- Closes the end of a guide channel in a sliding carriage, so that the plastic shoe inside cannot creep out along the rod.
- Datum: the rod's axis and the carriage's end face; x points away from the barrel.
- Rod: 8 diameter, passing through. It may shift a few tenths as the shoe is adjusted and wears, and must never be touched.
- Channel: from x 2 to x 12.6, 11.4 high at the rod's side and 13.6 at the back.
- Shoe: its end lies 1.5 inside the face; friction may push it out with about 20 N.
- Fixing point: an M3 thread at x 15.9, 6 deep, on the rod's level.
- Limits: the barrel side begins at x 1.2, the carriage's flank is at x 19.5.
- Oil and dust. 8,000 a year.

Twenty newtons is little, so a thin plastic plate with one screw will do. It is moulded in PA6-GF30, which stands oil and stays stiff under the screw head.

One screw alone would let the plate swing on to the rod. Two keys on its back therefore reach 1.2 mm into the channel, close to its upper and lower walls, and stop it turning. The same keys end 0.3 mm from the shoe and are what holds it in.

The opening for the rod has a radius of 4.6 mm, 0.6 more than the rod, and is open toward the barrel. That covers the shoe's adjustment and wear. The plate is 1.8 mm thick at its rim and 2.8 under the screw, so an M3 × 8 enters the thread by 5.2 mm and does not bottom. It runs from x 2 to about 19, inside the carriage's flank.

The model, in OpenSCAD:

```openscad
// Shoe retainer. Drawn about its rod, with x pointing away from the barrel and z away from the carriage.

$fn = 96;

CLEARANCE = 3.4; // M3
ROD_D = 8;
ROD_Y = 23;
CARRIAGE_W = 85;
LEG_INNER_Y = 25;
// a dovetail that narrows toward the rod
CHANNEL_Y = 35.6;
CHANNEL_H = 13.6;
CHANNEL_TAPER = 6;
CHANNEL_MOUTH = CHANNEL_H - 2 * (CHANNEL_Y - LEG_INNER_Y) * tan(CHANNEL_TAPER);
RETAINER_SCREW_Y = 38.9;
RETAINER_T = 1.8;
RETAINER_PAD_T = 2.8;
RETAINER_NOSE_T = 3.8;
RETAINER_PLAY = 0.6; // round the rod, for the shoes' setting and wear

inner = LEG_INNER_Y - ROD_Y;
outer = CARRIAGE_W / 2 - ROD_Y - 0.4;
half = CHANNEL_H / 2;
screw_x = RETAINER_SCREW_Y - ROD_Y;
eps = 0.01;

function unit(v) = v / norm(v);

// The arc of radius r that rounds corner c between its neighbours a and b, counterclockwise.
function corner_arc(a, c, b, r, steps = 24) =
    let (
        u = unit(a - c),
        v = unit(b - c),
        half_angle = acos(u * v) / 2,
        centre = c + unit(u + v) * r / sin(half_angle),
        start = atan2(u[0], -u[1]),
        turn = 180 - 2 * half_angle
    )
    [for (i = [0 : steps]) centre + r * [cos(start + turn * i / steps), sin(start + turn * i / steps)]];

// A convex flat face through corners [u, v, radius], counterclockwise.
module outline(corners) {
    n = len(corners);
    p = [for (c = corners) [c[0], c[1]]];
    polygon([
        for (i = [0 : n - 1])
            each corner_arc(p[(i + n - 1) % n], p[i], p[(i + 1) % n], corners[i][2])
    ]);
}

module nose_outline() {
    polygon([
        [inner + 0.2, 0.4 - half],
        [6.5, 0.4 - half],
        [screw_x - 3.2, -3],
        [screw_x - 3.2, 3],
        [6.5, half - 0.4],
        [inner + 0.2, half - 0.4]
    ]);
}

module nose(taper = 5) {
    hull() {
        translate([0, 0, RETAINER_T - eps])
            linear_extrude(eps)
                nose_outline();
        translate([0, 0, RETAINER_NOSE_T - eps])
            linear_extrude(eps)
                offset(delta = -(RETAINER_NOSE_T - RETAINER_T) * tan(taper))
                    nose_outline();
    }
}

module retainer() {
    difference() {
        union() {
            linear_extrude(RETAINER_T)
                outline([
                    [inner, -half, 0.5],
                    [outer - 1.5, -half, 1],
                    [outer + 0.2, 0, 14],
                    [outer - 1.5, half, 1],
                    [inner, half, 0.5]
                ]);

            translate([screw_x - 0.4, 0, RETAINER_T])
                linear_extrude(RETAINER_PAD_T - RETAINER_T)
                    square([6.4, 6], center = true);

            nose();

            // two keys in the carriage's channel
            for (side = [-1, 1])
                translate([7.5, side * (CHANNEL_MOUTH / 2 - 0.75), -1.2])
                    linear_extrude(1.2 + eps)
                        offset(r = 0.4)
                            square([9 - 0.8, 1.4 - 0.8], center = true);
        }

        translate([0, 0, -eps])
            cylinder(
                h = RETAINER_NOSE_T + 2 * eps,
                r1 = ROD_D / 2 + RETAINER_PLAY,
                r2 = ROD_D / 2 + RETAINER_PLAY + 0.15
            );

        translate([screw_x, 0, -eps])
            cylinder(h = RETAINER_NOSE_T + 2 * eps, d = CLEARANCE);
    }
}

retainer();
```
